When a warehouse vehicle backs into its dock, two sprung pins touch it and charge its battery. This part is the vehicle's side of one pole.

- Current: 20 A at 54 V, for up to two hours, several times a day.
- Dock pin: 5 mm across, up to 5 mm off centre in any direction.
- Mount: an insulating block 30 mm thick, with an 8.2 mm hole through it; the other pole is 40 mm away.
- Behind the block: an M8 nut (6.8 mm), a cable lug 1.2 mm thick and a second M8 nut.
- Ahead of the block: the body panel's outer face is 10 mm away. The contact should reach it but not stand proud.
- The face must stay bright in indoor air.
- 800 a year.

Copper carries the current with little heat, and a stud with a head can be turned from bar in one piece. Nickel plating, 5 µm thick, keeps the face from tarnishing.

The head is 18 mm across. A 5 mm pin that lands 5 mm off centre needs a flat of 15 mm, and 17 is left inside the edge chamfer. Between the two poles 22 mm stays free. A head 10 mm long brings the face level with the panel.

The stem is 8 mm in diameter, to take an M8 thread, and 47 mm long. Block, two nuts and lug add up to 30 + 6.8 + 1.2 + 6.8 = 44.8 mm, so about 2 mm stands past the last nut. The first nut holds the stud in its block; the second clamps the lug, so the cable can be changed without loosening the contact. 20 A through the thread's core of 33 mm² is only 0.6 A/mm².

The model, in build123d:

```python
"""Charge contact."""

from build123d import *

CHARGE_BLOCK = (96, 30, 50)
CONTACT_D = 18
EDGE = 0.5


def section(*corners, edge=EDGE):
    """Half the section of a round piece, from (diameter, z) corners taken anticlockwise, with its square outer edges chamfered."""
    points, outline = [Vector(d / 2, z) for d, z in corners], []
    for before, here, after in zip(points[-1:] + points, points, points[1:] + points[:1]):
        a, b = here - before, after - here
        if edge and here.X > 0 and a.normalized().cross(b.normalized()).Z > 0.99 and min(a.length, b.length) > 2 * edge:
            outline += [here - a.normalized() * edge, here + b.normalized() * edge]
        else:
            outline.append(here)
    with BuildSketch(Plane.XZ) as half:
        Polygon(*outline, align=None)
    return half.sketch


def steps(bore, start, *shoulders):
    """Corners of a shaft or sleeve with one bore; each shoulder is (diameter, z at which it ends)."""
    ends = [start, *(z for _, z in shoulders)]
    return [(bore, start), *(c for (d, z), before in zip(shoulders, ends) for c in ((d, before), (d, z))), (bore, ends[-1])]


CONTACT_HEAD = 10
CONTACT_L = CHARGE_BLOCK[1] + 17

with BuildPart() as contact:
    revolve(section(*steps(0, -CONTACT_L, (8, 0), (CONTACT_D, CONTACT_HEAD))))

result = contact.part
```
